The guard round a 1,016 mm radiator fan is built in two halves, and in each half two flat quarter plates must unscrew from outside whenever the belt is changed; the part wanted is the seat that takes their screws. About the fan's axis, the half's rolled wall is 2 mm thick with an inside radius of 550 mm, and the 3 mm plates lie against the wall's edge, with 6.6 mm holes for M6 x 12 screws at 538 mm radius, 20° and 70° above and below the horizontal. The plates' air slots end at 523 mm radius, stiffeners behind them reach 515 mm, the fan begins 57 mm behind the plates, and 300 guards a year need 600 seats.

A 2 mm wall has no edge to screw into, and a nut behind the plate could not be reached. So the seat is a half ring with its own threads, laser-cut from S235, tapped M6 in four places, welded inside the wall and painted.

It is 6 mm thick, which gives six turns of thread. The screws pass 3 mm beyond it and still end about 48 mm from the fan.

The outside radius is the wall's inside radius, 550 mm, so the stiff ring also holds the rolled sheet to its curve. The inside radius is 526 mm. That covers none of the air slots, and clears the stiffeners by 11 mm when a plate is lifted off.

The threads run along the middle of the 24 mm width, with 9 mm of steel on each side. The ring sweeps 179.6°, leaving nearly 4 mm between the two halves so that they never bind when they are fitted.

The part in FreeCAD (millimetres):

```python
"""Guard rim."""

import math
import FreeCAD as App
import Part
from FreeCAD import Vector

SIDES = (-1, 1)
GUARD_R = 550
GUARD_SWEEP = 179.6


def polar(r, angle):
    return Vector(r * math.cos(math.radians(angle)), r * math.sin(math.radians(angle)), 0)


def sector(r0, r1, a0, a1):
    """A face between two radii and two angles."""
    inner, outer = ([polar(r, a) for a in (a0, (a0 + a1) / 2, a1)] for r in (r0, r1))
    return Part.Face(Part.Wire([
        Part.LineSegment(inner[0], outer[0]).toShape(),
        Part.Arc(*outer).toShape(),
        Part.LineSegment(outer[2], inner[2]).toShape(),
        Part.Arc(*inner[::-1]).toShape(),
    ]))


GUARD_RIM_W = 24
GUARD_RIM_T = 6
GUARD_RIM_BOLTS = [polar(GUARD_R - GUARD_RIM_W / 2, side * a) for side in SIDES for a in (20, 70)]

rim = sector(GUARD_R - GUARD_RIM_W, GUARD_R, -GUARD_SWEEP / 2, GUARD_SWEEP / 2).extrude(Vector(0, 0, GUARD_RIM_T))
rim = rim.cut([Part.makeCylinder(6 / 2, GUARD_RIM_T, p) for p in GUARD_RIM_BOLTS])  # tapped M6

result = rim
Part.show(result)
```
